Two neighbouring coils of a transformer primary have to be connected in series inside their opening, before potting.

- Each coil ends in a bared flat copper tail, 10 mm wide and 1 mm thick. Both tails lie in one plane.
- The middles of the tails' bare lengths are 23.35 mm apart sideways and 34 mm apart in height. Each bare length is 10 mm.
- In front of the tails there are 4.5 mm to an insulating sleeve, which must not be touched.
- Current is 135 A at 50% duty, in surroundings near 110 °C.
- Sharp edges would cut the tape that is wound over the joint.
- Two go into each transformer, 300 a year.

The shortest path between the two tails is a straight diagonal strap, √(23.35² + 34²) = 41.2 mm between lap centres. I make it 8 mm wide with full round ends, 49.2 mm overall, so each end lies within its tail's 10 mm bare length.

Copper sheet of 2 mm gives 16 mm², against 10 mm² in the wire. At 135 A that is 8.4 A/mm², so for its length the link makes less heat than the wire. It also leaves 2.5 mm to the sleeve.

Being flat, it needs only laser cutting, and tumbling takes off the burrs that could cut the tape. It is silver brazed to the tails with resistance tongs, which heat the lap quickly and spare the insulation nearby.

The part in CadQuery (millimetres):

```python
"""Inner link."""

import math

import cadquery as cq

WIRE_W = 10
TAPE_T = 0.05
COIL_W = WIRE_W + 2 * TAPE_T
LAP_V = 17
LINK_W = 8
LINK_T = 2
BARRIER_T = 0.5
STACK_PLAY = 0.25  # play on each side of the pair of primary coils that lies between the transformer's two secondary turns
TURN_T = 9
LID_T = 3
TURN_GAP = 2 * (COIL_W + BARRIER_T + STACK_PLAY) + BARRIER_T
INNER_COIL_Y, OUTER_COIL_Y = (BARRIER_T + COIL_W) / 2, TURN_GAP / 2 + TURN_T + LID_T + BARRIER_T + COIL_W / 2
span = OUTER_COIL_Y - INNER_COIL_Y

strap = (
    cq.Workplane("XY")
    .slot2D(
        2 * math.hypot(span / 2, LAP_V) + LINK_W,
        LINK_W,
        math.degrees(math.atan2(LAP_V, -span / 2)),
    )
    .extrude(LINK_T)
)

result = strap
```
